- Closes the overhanging nose of a sheet-steel cover from below, and forms the upright apron behind it.
- Datum: the cover's centreline, its lower edge, and the apron's outer face; distances run forward and up.
- The surrounding 1.5 mm skirt has inner faces 438.5 mm either side and 131.5 mm ahead, with inside corner radii of 83.5 mm. Its foot under the nose is 45 mm up.
- A 3 mm frame meets the apron's back at the lower edge.
- Drive housings below the nose reach 34 mm up, over their screw heads.
- A pull handle's M6 ends pass through 48 mm either side, 117 mm ahead.
- M6 lock screws pass through the apron 145 mm either side, 22 mm up.
- Pull at the handle: 100 N downward.
- Spray from below; hands under the edge. 200 a year.

Floor and apron meet at a right angle along the whole width. One folded sheet saves a weld of almost 900 mm, and the fold stiffens both.

I use 1.5 mm DC01, the skirt's thickness, so the edge welds heat both sides alike. The outline is 877 mm wide with front corners of 83.5 mm radius, and drops inside the skirt with its underside level with the skirt's foot. That leaves 11 mm over the drive housings' screws.

The apron turns down 45 mm to the cover's lower edge and covers the front of the frame. The inside bend radius is 1.5 mm, equal to the sheet.

The handle's holes lie 14.5 mm behind the skirt, so the pull goes almost straight into that weld and hardly bends the floor. All four holes are 6.6 mm, to take up scatter from bending. Only the apron's lower outer edge stays exposed; it is broken by hand to 0.3 mm.

The model, in CadQuery:

```python
"""Nose floor. Closes the nose from below, and turns down into the apron.

x = 0 is the cover's centreline, and z = 0 its lower edge. Forward is -y, and the apron's outer face lies at y = -392 (FRONT_Y).
SILL_Z, NOSE_Z and LOCK_Z are heights above the ground; the cover's lower edge is at SILL_Z.
"""

import cadquery as cq

CLEAR = {3: 3.4, 4: 4.5, 5: 5.5, 6: 6.6, 8: 9, 10: 11}
EDGE_BREAK = 0.3  # on the free cut edges of sheets and plates too long to tumble, which are brushed or dressed by hand before welding
FRONT_Y = -392
SKIN_T, COVER_W, COVER_Y, COVER_R = 1.5, 880, (-525, 502), (85, 50)
SILL_Z = 293
NOSE_Z = 338
HANDLE_W = 96
HANDLE_Y = -509
LOCK_X, LOCK_Z = 145, 315


def plan(width, y0, y1, r0, r1, height):
    """A block between y0 and y1, with corners of r0 in front and r1 behind."""
    return (
        cq.Workplane("XY")
        .center(0, (y0 + y1) / 2)
        .rect(width, y1 - y0)
        .extrude(height)
        .edges("|Z").edges("<Y").fillet(r0)
        .edges("|Z").edges(">Y").fillet(r1)
    )


def cover_plan(inset, height):
    return plan(COVER_W - 2 * inset, COVER_Y[0] + inset, COVER_Y[1] - inset, COVER_R[0] - inset, COVER_R[1] - inset, height)


floor = NOSE_Z - SILL_Z
top = floor + SKIN_T
back = FRONT_Y + SKIN_T

# the bent sheet, with an inside radius of SKIN_T
nose = (
    cq.Workplane("YZ")
    .moveTo(COVER_Y[0], floor)
    .lineTo(FRONT_Y - SKIN_T, floor)
    .tangentArcPoint((FRONT_Y, floor - SKIN_T), relative=False)
    .lineTo(FRONT_Y, EDGE_BREAK)
    .lineTo(FRONT_Y + EDGE_BREAK, 0)
    .lineTo(back, 0)
    .lineTo(back, top - 2 * SKIN_T)
    .tangentArcPoint((back - 2 * SKIN_T, top), relative=False)
    .lineTo(COVER_Y[0], top)
    .close()
    .extrude(COVER_W / 2, both=True)
    .intersect(cover_plan(SKIN_T, 2 * floor))
)

handle_holes = (
    cq.Workplane("XY", origin=(0, HANDLE_Y, floor))
    .pushPoints([(-HANDLE_W / 2, 0), (HANDLE_W / 2, 0)])
    .circle(CLEAR[6] / 2)
    .extrude(SKIN_T)
)
lock_holes = (
    cq.Workplane("XZ", origin=(0, FRONT_Y, LOCK_Z - SILL_Z))
    .pushPoints([(-LOCK_X, 0), (LOCK_X, 0)])
    .circle(CLEAR[6] / 2)
    .extrude(-SKIN_T)
)

result = nose.cut(handle_holes).cut(lock_holes)
```
